This piece closes the top of a small drone's slide-in battery pack. Sizes are in mm from the middle of the case's front end, with heights from its rim.
- Case: 27.2 wide as far as y 54.1, then 30.4 wide, narrowing to 29.6 at y 60. Inside it is 25.2 wide from y 1 to 59, with corners of radius 1, and 28 wide from y 55.1 to 57.5.
- The fuselage passes 1.2 above the rim and ends at y 54. Behind it, fingers pull the pack out.
- In the middle of the fuselage's end is a stub 4 wide; for it, keep 0.8 free behind the fuselage's end.
- A charge board lies 6.3 below the rim, on posts at (±10.9, 1.8) and (±10.9, 12.1). It must not lift.
- The case's front has a notch 5.2 wide and 5.5 deep for the contacts; only its lowest 2.4 may stay open.
- Its right side has a notch 8.2 wide and 6.6 deep at y 7 for a charging plug; the lowest 3.4 stay open.
- A lamp on the board at (-7.4, 2.6) must be seen.
- Users must not reach the cell.
- 200,000 a year.

The fuselage leaves 1.2 mm over the rim, so the lid is a 1 mm plate and slides with 0.13 mm to spare above the weld's film of 0.07 mm. A chamfer at the front edge leads it in. It is moulded in ABS, parted flat at its underside, and can be welded to a case of the same plastic, which keeps users away from the cell. A flat underside would melt unevenly on the flat rim, so for a sound ultrasonic weld it has an energy director: a pointed ridge 0.25 mm high and 0.5 mm wide along the case's rim, with its crest 0.5 mm in from the lid's edge. On the 1 mm rim it melts into a film of about 0.07 mm.

Behind the fuselage stands a wedge about 3 mm high for the fingers. It falls by 23° toward the rear, the way they pull, and if it were plain they would tend to slide off: so its slope has two ridges 0.5 mm high across it, steep on the side toward the fuselage. The wedge is hollow underneath, so that it doesn't become a thick lump, and a pocket in its front clears the stub.

Everything else hangs down. A tab 4.8 mm wide closes the top of the contact notch and one of 8.1 mm that of the charging notch. Four tongues of 3.3 x 1.3 mm reach down to the charge board over its posts; they hold it to within the weld's film and locate the lid, and their tips are tapered to find their way in. The outer front edge of each has a chamfer of 0.7 mm: if they were square, those of the front two would run 0.27 mm into the case's rounded inner corners, and the lid would jam; so they clear them by 0.04 mm. Two short tongues locate the rear corners. A 1.2 mm hole shows the lamp.

The part in CadQuery (millimetres):

```python
"""Battery lid. The middle of the case's front end, at its rim, is at (0, -2, 34.3) here."""

import math
import cadquery as cq

DRAFT = 1.0
PLAY = 0.2  # between mouldings that move
SIDES = (1, -1)
SEAM = 35.5  # underside of the canopy, the part of the fuselage over the pack
KEEL_HALF = 15.2
TAIL = 52
GATE_WIDE, GATE_ROOM = 4, 0.8  # the canopy is gated at its tail, and a pocket in the battery's grip clears the vestige
PACK_HALF = 13.6
PACK_FRONT = -2
PACK_BACK = 58
PACK_WALL = 1
PACK_TOP = SEAM - PLAY
PACK_SEAM = PACK_TOP - PACK_WALL
CONTACT_Z = 30
CHARGE_TOP = CONTACT_Z - 2
CHARGE_GRIPS = [(10.9, -0.2), (10.9, 10.1)]
USB_Y = 5
USB_MOUTH = (8.2, 3.4)
CHARGE_LAMP = (-7.4, 0.6)


def mirrored(half):
    """A whole outline from its right half."""
    return list(half) + [(-x, *rest) for x, *rest in reversed(half) if x]


def rect(x0, x1, y0, y1, r=0.0):
    return [(x0, y0, r), (x1, y0, r), (x1, y1, r), (x0, y1, r)]


def pad(wide, long, r=0.0):
    return rect(-wide / 2, wide / 2, -long / 2, long / 2, r)


def lean(height, draft=DRAFT):
    return abs(height) * math.tan(math.radians(draft))


def outline(corners, z=0.0, inset=0.0):
    """A closed wire at height z through counterclockwise corners (x, y, radius), moved inward by inset."""
    points, turns = [cq.Vector(c[0], c[1], z) for c in corners], []
    for k, (corner, point) in enumerate(zip(corners, points)):
        a, b = (point - points[k - 1]).normalized(), (points[(k + 1) % len(points)] - point).normalized()
        angle = math.atan2(a.cross(b).z, a.dot(b))
        point = point + cq.Vector(0, 0, 1).cross(a + b) * (inset / (1 + a.dot(b)))
        radius = max(corner[2] - inset * math.copysign(1, angle), 0.15) if corner[2:] and corner[2] else 0
        run = radius * math.tan(abs(angle) / 2)
        bulge = (b - a).normalized() * (radius / math.cos(angle / 2) - radius) if radius else cq.Vector(0, 0, 0)
        turns.append((point - a * run, point + bulge, point + b * run, radius))
    edges = []
    for (start, middle, end, radius), following in zip(turns, turns[1:] + turns[:1]):
        if radius:
            edges.append(cq.Edge.makeThreePointArc(start, middle, end))
        edges.append(cq.Edge.makeLine(end, following[0]))
    return cq.Wire.assembleEdges(edges)


def tapered(corners, *levels):
    """An outline lofted through levels (z, inset)."""
    return cq.Workplane(obj=cq.Solid.makeLoft([outline(corners, z, inset) for z, inset in levels], True))


def prism(corners, z0, z1, draft=DRAFT):
    """An outline at z0, extruded to z1 with draft."""
    return tapered(corners, (z0, 0), (z1, lean(z1 - z0, draft)))


def across(points, half):
    """A side view (y, z) extruded to half on each side of the middle."""
    return cq.Workplane("YZ").polyline(points).close().extrude(half, both=True)


PACK_PLAN = mirrored([(PACK_HALF, PACK_FRONT, 1.5), (PACK_HALF, TAIL + 0.1), (KEEL_HALF, TAIL + 0.1, 0.8), (KEEL_HALF - 0.4, PACK_BACK, 3)])

top = PACK_TOP
lid = prism(PACK_PLAN, PACK_SEAM, top)
lid = lid.cut(across([(PACK_FRONT, top - 0.5), (PACK_FRONT + 1, top), (PACK_FRONT, top)], 20))  # leads it under the canopy

# the grip behind the canopy
grip = prism(rect(-KEEL_HALF + 0.5, KEEL_HALF - 0.5, TAIL + 0.2, PACK_BACK - 0.1, 2.6), top, top + 3, draft=2)
grip = grip.cut(across([(TAIL, top + 3), (PACK_BACK, top + 0.4), (PACK_BACK, top + 4), (TAIL, top + 4)], 20))
for y in (TAIL + 1.9, TAIL + 3.7):  # ridges across its slope, steep toward the fuselage, where the fingers push
    z = top + 3 - 2.6 * (y - TAIL) / (PACK_BACK - TAIL)
    grip = grip.union(across([(y, z - 0.1), (y + 0.05, z + 0.5), (y + 1.2, z - 0.7)], 12))
grip = grip.cut(prism(rect(-GATE_WIDE / 2 - 1, GATE_WIDE / 2 + 1, TAIL - 1, TAIL + GATE_ROOM, 0.5), top, top + 4, draft=-2))
lid = lid.union(grip)
lid = lid.cut(across([(TAIL + 1.8, PACK_SEAM), (TAIL + 1.9, top + 1.1), (PACK_BACK - 1.6, top), (PACK_BACK - 1.5, PACK_SEAM)], 12))

# energy director: a pointed ridge that melts onto the case's rim
director = tapered(PACK_PLAN, (PACK_SEAM, 0.25), (PACK_SEAM - 0.25, 0.48)).cut(
    tapered(PACK_PLAN, (PACK_SEAM, 0.75), (PACK_SEAM - 0.25, 0.52))
)
lid = lid.union(director)

# tabs that close the case over the socket and the charging port
lid = lid.union(prism(rect(-2.4, 2.4, PACK_FRONT, PACK_FRONT + 1.12), PACK_SEAM, CONTACT_Z + 1.2, draft=0.6))
lid = lid.union(
    prism(pad(PACK_WALL, USB_MOUTH[0] - 0.1), PACK_SEAM, CHARGE_TOP - 0.3 + USB_MOUTH[1], draft=0.6)
    .translate((PACK_HALF - PACK_WALL / 2, USB_Y, 0))
)

# tongues that locate the lid and hold the charge board down
tongue = tapered(
    [(-1.65, -0.65), (0.95, -0.65), (1.65, 0.05), (1.65, 0.65), (-1.65, 0.65)],  # its chamfer clears the case's rounded inner corner
    (PACK_SEAM, 0), (CHARGE_TOP + 0.4, 0.11), (CHARGE_TOP, 0.3),
)
for x, y in CHARGE_GRIPS:
    placed = tongue.translate((x, y, 0))
    lid = lid.union(placed).union(placed.mirror("YZ"))

for side in SIDES:
    lid = lid.union(
        prism(pad(1.2, 2.3), PACK_SEAM, PACK_SEAM - 1.5, draft=5)
        .translate((side * (PACK_HALF - 0.25), TAIL + 2.3, 0))
    )

lid = lid.cut(cq.Workplane("XY", origin=(*CHARGE_LAMP, PACK_SEAM)).circle(1.2 / 2).extrude(PACK_WALL))

result = lid
```
